A mopping robot reverses into its dock, and this tray under it scrubs the mop roller and catches the water. From the dock's front face, centreline and floor: the tray stands on a plate 6.4 mm up, between a ramp ending 88 mm back, with 280 mm between its sides, and a round wall of radius 184 centred 37 back; two stops on the plate, 89.35 back, keep the tray from sliding forward. The robot's wheel plane is 25 up at 40 back and rises 5° rearward; its underside is 11.4 above that, and a tail roller on the centreline hangs down to 2.9 above the plane. The roller, 50 × 236 with 4 mm soft pile, turns 119.6 back and 55.6 up, and may stay down when the robot is pulled off; it can rise against springs. Ports in the wall, 36.6 up, supply water at +95 and suck it away at −95. Each has a foam ring, 13 mm across and 2 mm thick, that seals on the tray when squeezed to 1.3 mm. The suction draws through a filter hood, which stands on the tray's floor and plugs into a 7 mm hole in the tray's wall. A drain stem at −68, 172.3 back, must be pushed up 2 mm to 50.6, through an 8 mm groove open to the rear. Water reaches 60 °C. Owners rinse the tray; 60,000 a year.

Warm, dirty water and frequent rinsing suit polypropylene, injection moulded with outer walls 2.4 mm thick and drafted by 1°. The main rim follows the wheel plane, 0.3 mm below it, and rises only at the two ports. There the drafted wall stands 1.45 mm from the round one, and the foam rings can push the tray 0.3 mm forward onto its stops, which opens the gap to nearly 1.7 mm. The rings need 1.3 mm, so the tray's round side must grow by 0.4 mm.

The roller gets its own raised basin, 240 × 32 mm, so little water wets it. The bed lies 1.2 mm below the roller, and 15 ribs press 0.6 mm into the pile. The basin's rim stands 2.3 mm above the roller's lowest point. A robot that is pulled off also sinks along its 5° slope, so the rim's front edge reaches nearly 4 mm into the 4 mm pile, almost to the core. The pile can't yield that far: the roller must rise on its springs to ride over. On the slope alone, the same edge would clear the tail roller by 0.4 mm; but by then the robot's front caster is down on the room's floor, which tips the tail up by another 5 mm or more. A notch 1 mm deep sets the level, and a 1.6 mm slit empties the basin afterwards into the tray round it.

A 12 mm gutter leads the supply in. It ends about 10 mm short of the wall, so the stream must jump that gap, which needs testing. A 3.2 mm cam with a sloping lead lifts the drain stem, and a cross rib stiffens it.

CAD program (build123d, mm):

```python
"""Wash tray."""

import math
from build123d import *

DRAFT = 0.6
WALL = 2.4
FAR = 700
BAY_Y, BAY_R = 37, 184
RAMP_BACK = 88
PITCH, PARK_Y, PARK_Z = 5, 40, 25  # the parked robot's tilt and the place of its ground plane
BASE_Z = (3, 6.4)
TRAY_PORTS = [(-95, 36.6), (95, 36.6)]
SUMP_SPIGOT_D = 7
NIPPLE_BORE = 3.8
ROLLER_D = 50
ROLLER_L = 236
ROLLER_DROP = 1.5
ROLLER = (82, ROLLER_D / 2 - ROLLER_DROP)  # right down, in the wash basin; a floor lifts it by the drop, against its springs
DRAIN_STEM_Z = 14
DRAIN = (-68, 134)
ALONG_X = Plane.YZ  # sketch in (y, z), heights in x
ALONG_Y = Plane(origin=(0, 0, 0), x_dir=(1, 0, 0), z_dir=(0, -1, 0))  # sketch in (x, z)


def tan(degrees):
    return math.tan(math.radians(degrees))


def poly(*corners):
    """A polygon; a third number rounds that corner."""
    with BuildSketch() as sketch:
        area = sum(a[0] * b[1] - b[0] * a[1] for a, b in zip(corners, corners[1:] + corners[:1]))
        Polygon(*[c[:2] for c in (corners if area > 0 else corners[::-1])], align=None)
        for c in corners:
            if len(c) > 2 and c[2] > 0:
                fillet(sketch.vertices().sort_by_distance((c[0], c[1], 0))[0], c[2])
    return sketch.face()


def rect(x0, x1, y0, y1, r=0):
    with BuildSketch() as sketch:
        with Locations(((x0 + x1) / 2, (y0 + y1) / 2)):
            RectangleRounded(abs(x1 - x0), abs(y1 - y0), r) if r else Rectangle(abs(x1 - x0), abs(y1 - y0))
    return sketch.face()


def tile(at, w, h, r=0):
    return rect(at[0] - w / 2, at[0] + w / 2, at[1] - h / 2, at[1] + h / 2, r)


def disc(at, d):
    return Face(Wire.make_circle(d / 2, Plane((at[0], at[1], 0))))


def prism(face, start, end, draft=DRAFT, axis="z"):
    """The face drawn from start to end along the axis; it narrows on the way by the draft."""
    plane, way = {"z": (Plane.XY, 1), "x": (ALONG_X, 1), "y": (ALONG_Y, -1)}[axis]
    root = plane.offset(way * start)
    reach = root.z_dir * way * (end - start)
    body = Solid.extrude(root.location * face, reach)
    if draft:
        sides = [f for f in body.faces() if abs(f.normal_at().dot(root.z_dir)) < 0.01]
        body = body.draft(sides, Plane(root.origin, z_dir=reach), draft)
    return body


def rod(at, d, start, end, draft=0, axis="z"):
    return prism(disc(at, d), start, end, draft, axis)


def blade(profile, x, width, root, tip):
    """A rib with this profile in (y, z), drafted on its flanks from root to tip."""
    return common(prism(profile, x - width, x + width, 0, "x"), prism(tile((x, 0), width, 2 * FAR), root, tip))


def solids(items):
    return [s for item in items for s in (solids(item) if isinstance(item, (list, tuple)) else item.solids())]


def pad(*bodies):
    add(solids(bodies))


def cut(*bodies):
    add(solids(bodies), mode=Mode.SUBTRACT)


def trim(*bodies):
    add(solids(bodies), mode=Mode.INTERSECT)


def common(a, b):
    return max(solids([a.intersect(b)]), key=lambda s: s.volume)


ROBOT = Location((0, PARK_Y, PARK_Z), (PITCH, 0, 0))


def ground(y):
    """The height of the parked robot's ground plane."""
    return PARK_Z + (y - PARK_Y) * tan(PITCH)


def tray_plan(inset):
    return disc((0, BAY_Y), 2 * (BAY_R - 1.3 - inset)).intersect(rect(-138 + inset, 138 - inset, RAMP_BACK + 1 + inset, FAR, 6 - inset)).face()


def under_ground(drop):
    return prism(poly((0, ground(0) - drop), (300, ground(300) - drop), (300, 0), (0, 0)), -FAR, FAR, 0, "x")


def basin_plan(y, grow):
    """The basin under the roller, with the gutter that the warm water runs in by."""
    half, width, feed, r = ROLLER_L / 2 + 2 + grow, 16 + grow, TRAY_PORTS[1][0], 3 + grow
    return poly((-half, y - width, r), (half, y - width, r), (half, y + width, r), (feed + 6 + grow, y + width), (feed + 6 + grow, 180 + grow, r),
                (feed - 6 - grow, 180 + grow, r), (feed - 6 - grow, y + width), (-half, y + width, r))


floor = BASE_Z[1]
roller, drain = [(ROBOT * Location(p)).position for p in ((0, *ROLLER), (*DRAIN, DRAIN_STEM_Z - 0.02))]
low = roller.Z - ROLLER_D / 2
bed, rim, weir = low - 1.2, low + 2.3, -ROLLER_L / 2 - 3  # the rim is low enough to pull the robot off with its roller down
with BuildPart() as part:
    pad(prism(tray_plan(0), 45, floor, 1))
    trim(under_ground(0.3))
    pad([common(prism(tray_plan(0), 45, floor, 1), prism(tile((x, 190), 18, 20), 30, z + 7.5, 3)) for x, z in TRAY_PORTS])  # the rim rises at the two ports
    cut(prism(tray_plan(WALL), 45, floor + WALL, 1))
    cut([rod(p, d, 185, 200, 0, "y") for p, d in zip(TRAY_PORTS, (SUMP_SPIGOT_D, NIPPLE_BORE))])
    pad(prism(basin_plan(roller.Y, 2), rim, floor + WALL, -1.5))
    cut(prism(basin_plan(roller.Y, 0), rim, bed, 1.5), prism(basin_plan(roller.Y, 0), bed - 2.2, floor, -1.5))
    cut(prism(tile((weir, roller.Y), 8, 20), rim, rim - 1, 1.5), prism(tile((weir, roller.Y), 8, 1.6), rim - 1, bed, 1.5))  # overflow, and the slit that empties the basin
    pad([prism(tile((16 * k, roller.Y), 1.6, 10), bed, low + 0.6, 0) for k in range(-7, 8)])  # scrubbing ribs
    cam = poly((drain.Y - 9, floor + 1), (drain.Y + 3, floor + 1), (drain.Y + 2.6, drain.Z + 2.6 * tan(PITCH)), (drain.Y - 2, drain.Z - 2 * tan(PITCH)), (drain.Y - 8.6, drain.Z - 3))
    pad(blade(cam, drain.X, 3.2, floor + 1, drain.Z + 1))  # lifts the stem of the robot's drain valve by 2
    pad(prism(tile((drain.X, drain.Y - 3), 18, 1.8), drain.Z - 7, floor + WALL, -DRAFT))

result = part.part
```
